Users of our hand-operated juice press push down on the end of a polished steel tube, 20 mm in diameter, with up to 200 N. It needs something to hold. The tube's end is cut square and open, 330 mm from the lever's hinge, and the tube is bare for 182 mm back from there to the lever.

The palm should be centred about 280 mm from the hinge, and the whole hand must fit. The piece has to stay put without turning or creeping off when the hand is wet, and it must close the tube's end against water. Citrus peel oil, juice and detergent will be on it daily. Keep the outside under 35 mm, so that small hands can close round it. We need 30,000 a year.

Rubber grips a plain tube by itself, so nothing else needs to hold it. I choose NBR, because peel oil swells natural rubber much faster.

The bore is 19 mm for a 20 mm tube, a stretch of about 5%. At the mouth it opens to 21 mm over 3 mm, so that the tube finds its way in. The far end is closed by a 4 mm wall, which covers the cut edge and keeps water out.

Length is 108 mm, room for a whole hand, and puts the palm's centre at 280 mm. The outside is 30 mm across.

For wet hands there are 48 raised hexagons, eight rings of six, each ring turned half a step from the last. They stand only 0.8 mm high with sides sloped at 30 degrees, so that the piece strips from two mould halves without tearing. A plain band at each end frames them. It is compression-moulded round a core pin that forms the bore.

The model, in CadQuery:

```python
"""Grip: z runs from its mouth, 226 mm from the lever's hinge, to its closed end."""

from math import cos, radians, sin
import cadquery as cq

GRIP_D, GRIP_L, GRIP_END, GRIP_COLLAR, GRIP_CAP = 30, 108, 4, 8, 6
GRIP_BORE, GRIP_MOUTH, GRIP_LEAD = 19, 21, 3  # stretched over the tube
PAD_COLUMNS, PAD_ROWS, PAD_GAP = 8, 6, 0.4
PAD_H, PAD_TAPER = 0.8, 30  # hexagons low and sloped enough to strip from the mould

r, root = GRIP_D / 2, GRIP_D / 2 - PAD_H
pitch = (GRIP_L - GRIP_COLLAR - GRIP_CAP) / PAD_COLUMNS
long, wide = 2 * pitch / 3 - PAD_GAP / 2, root * sin(radians(180 / PAD_ROWS)) - PAD_GAP / 2
pad = (
    cq.Workplane("YZ")
    .workplane(offset=root * cos(radians(180 / PAD_ROWS)))
    .polyline([(0, long), (-wide, long / 2), (-wide, -long / 2), (0, -long), (wide, -long / 2), (wide, long / 2)])
    .close()
    .extrude(4 * PAD_H, taper=PAD_TAPER)
    .intersect(cq.Workplane("XY").cylinder(GRIP_L, r))
)
grip = (
    cq.Workplane("XZ")
    .moveTo(GRIP_BORE / 2, GRIP_LEAD)
    .lineTo(GRIP_MOUTH / 2, 0)
    .lineTo(r - 1.5, 0)
    .tangentArcPoint((r, 1.5), relative=False)
    .lineTo(r, GRIP_COLLAR - 3)
    .lineTo(root, GRIP_COLLAR - 2)
    .lineTo(root, GRIP_L - GRIP_CAP + 1)
    .lineTo(r, GRIP_L - GRIP_CAP + 2)
    .lineTo(r, GRIP_L - 3)
    .tangentArcPoint((r - 3, GRIP_L), relative=False)
    .lineTo(0, GRIP_L)
    .lineTo(0, GRIP_L - GRIP_END)
    .lineTo(GRIP_BORE / 2, GRIP_L - GRIP_END)
    .close()
    .revolve(360, (0, 0), (0, 1))
)
pads = [
    pad.rotate((0, 0, 0), (0, 0, 1), (n + k % 2 / 2) * 360 / PAD_ROWS)
    .translate((0, 0, GRIP_COLLAR + (k + 0.5) * pitch))
    .val()
    for k in range(PAD_COLUMNS)
    for n in range(PAD_ROWS)
]

result = grip.union(cq.Workplane("XY").newObject(pads))
```
